A ukulele string winds onto this piece, which a gear wheel turns. Heights are from the back of the head, where a brass plate 1.5 mm thick has a 5 mm hole. Above the plate come a loose 1 mm washer and the wheel, whose hub runs from 2.75 to 7.5 mm; its 5 mm bore has two flats 4.4 mm apart, and an M3 x 6 screw holds it from above. On the other side the piece passes through the wooden head and a 6 mm bushing, which ends 15.2 mm below the datum. Beyond that the string, up to 0.9 mm thick, needs an anchor and room for a few turns. It pulls sideways with 70 N, and the wheel's torque is 240 N mm. Fingers and string rub the free end. 240 are made each year.

The string's pull and the wheel's torque meet in this piece. I turn it from brass and plate it with nickel. The long part is 5.9 mm, with 0.1 mm of play in the bushing. At the plate it steps down to a 4.95 mm journal, and the shoulder traps the plate against wheel and washer.

The string hole is 21 mm below the datum, which leaves room for about five turns above the bushing. With 70 N acting 5.8 mm beyond the bushing, bending is 406 / 20.2 = 20 MPa. The hole is 1.8 mm, countersunk at both ends so that its edge does not cut the string.

Two milled flats, 4.3 mm apart, take the torque. An M3 thread, drilled 8 mm deep, receives the wheel's screw. The drilled journal sees about 12 MPa in torsion, and somewhat more at the flats.

The part in OpenSCAD (millimetres):

```openscad
// Post.

$fn = 96;
eps = 0.01;

base_t = 1.5;
worm_z = 6;
wheel_t = 3;
nylon_t = 1;  // washer under the wheel
post_float = 0.25;  // the post's end play
hub_z = base_t + nylon_t + post_float;
play = 0.05;
post_bore = 6;
journal_bore = 5;
flats = 4.4;
post_end = -24.5;
string_hole = 1.8;
string_sink = 2.8;
string_hole_z = -21;
post_top = worm_z + wheel_t / 2;  // the wheel screw seats on the post's end
post_flats = flats - 0.1;
post_tap_depth = 8;

// A round piece from its outline of [diameter, z] points.
module turned(profile) {
    rotate_extrude()
        polygon([for (p = profile) [p[0] / 2, p[1]]]);
}

post_d = post_bore - 2 * play;
journal_d = journal_bore - play;
post_profile = [
    [post_d - 1.6, post_end],
    [post_d, post_end + 0.8],
    [post_d, 0],
    [journal_d, 0],
    [journal_d, post_top - 0.3],
    [journal_d - 0.6, post_top]
];

module flat_cuts() {
    for (side = [-1, 1])
        translate([-post_d / 2, side * (post_flats / 2 + 1) - 1, hub_z])
            cube([post_d, 2, post_top]);
}

module string_cuts() {
    translate([0, 0, string_hole_z]) {
        rotate([0, 90, 0])
            cylinder(h = post_d + 2 * eps, d = string_hole, center = true);

        // 90 degree countersinks
        for (side = [-1, 1])
            translate([side * (post_d / 2 + eps), 0, 0])
                rotate([0, -side * 90, 0])
                    cylinder(h = string_sink / 2 + eps, r1 = string_sink / 2 + eps, r2 = 0);
    }
}

module post() {
    difference() {
        turned(concat([[0, post_end]], post_profile, [[0, post_top]]));
        flat_cuts();
        translate([0, 0, post_top - post_tap_depth])
            cylinder(h = post_tap_depth + eps, d = 3);  // M3
        string_cuts();
    }
}

post();
```
